The operator of a lathe shuts off or opens an outside coolant jet with a screwdriver, and this needle does the closing, against emulsion at 80 bar filtered to 20 microns. Depths count from the side of the housing: a 6 mm bore goes down 6.5 mm, an M5x0.5 thread follows to 12.3 mm and a 4.5 mm hole beyond it, coolant enters from the side at about 14 mm, and it leaves through a 2.5 mm hole whose edge is at 15.5 mm. Fully open, the needle has to be flush with the side so that it catches no chips; its setting must not drift with vibration, the jet it feeds is 1.2 mm across, and 300 are used each year.

A 90 degree cone closes on the edge of the 2.5 mm hole. I give it 1.5 mm of lift, which is three turns of the fine thread. Open, it leaves over 7 mm² of passage against the jet's 1.1 mm², so the needle doesn't throttle it.

The head is 5.96 mm across and 4.6 mm long, with an O-ring of 1 mm cord in a 4.4 mm groove. The ring seals outside the thread, and its friction holds the setting. With the valve shut the head reaches 6.1 mm, still inside the 6.5 mm bore.

Pressure pushes outward with 8 x 28.3 = 226 N. About 3 mm of full thread carry that when open, and more when shut.

Below the thread the needle thins to 3.3 mm, so coolant can flow round it. The slot is 1.2 mm wide and deep. It is turned from stainless 303 bar, and the slot is milled.

The model, in build123d:

```python
"""Valve needle."""

from build123d import *

EDGE = 0.5
FINE_RELIEF = 1.1
STEM_PLAY = 0.04
VALVE_BORE, VALVE_THREAD, VALVE_SEAT, VALVE_LIFT = (6, 6.5), (5, 0.5), (2.5, 15.5), 1.5
VALVE_HEAD, VALVE_SLOT, VALVE_GROOVE, VALVE_THREAD_TO, VALVE_TIP_D = 4.6, 1.2, (4.4, 1.5, 2.2), 10, 3.3
VALVE_CONE = [(d, VALVE_SEAT[1] - VALVE_LIFT + (VALVE_SEAT[0] - d) / 2) for d in (VALVE_TIP_D, 1.7)]


def spun(*points, mode=Mode.ADD, on=Plane.XY):
    """Revolves an outline of (diameter, z) about the normal of a plane."""
    with BuildSketch(on.location * Plane.XZ.location) as outline:
        Polygon(*[(d / 2, z) for d, z in points], align=None)
    revolve(outline.sketch, Axis(on.origin, on.z_dir), mode=mode)


def groove(d, width, z, depth=1):
    spun((d, z), (d + 2 * depth, z), (d + 2 * depth, z + width), (d, z + width), mode=Mode.SUBTRACT)


head, thread, neck = VALVE_BORE[0] - STEM_PLAY, VALVE_THREAD[0], VALVE_GROOVE[0]
with BuildPart() as needle:
    spun((0, 0), (head, 0), (head, VALVE_HEAD), (thread, VALVE_HEAD), (thread, VALVE_THREAD_TO - EDGE), (thread - 2 * EDGE, VALVE_THREAD_TO),
         (VALVE_TIP_D, VALVE_THREAD_TO), *VALVE_CONE, (0, VALVE_CONE[1][1]))
    groove(neck, FINE_RELIEF, VALVE_HEAD)
    groove(*VALVE_GROOVE)
    Box(2 * head, VALVE_SLOT, 2 * VALVE_SLOT, mode=Mode.SUBTRACT)

result = needle.part
```
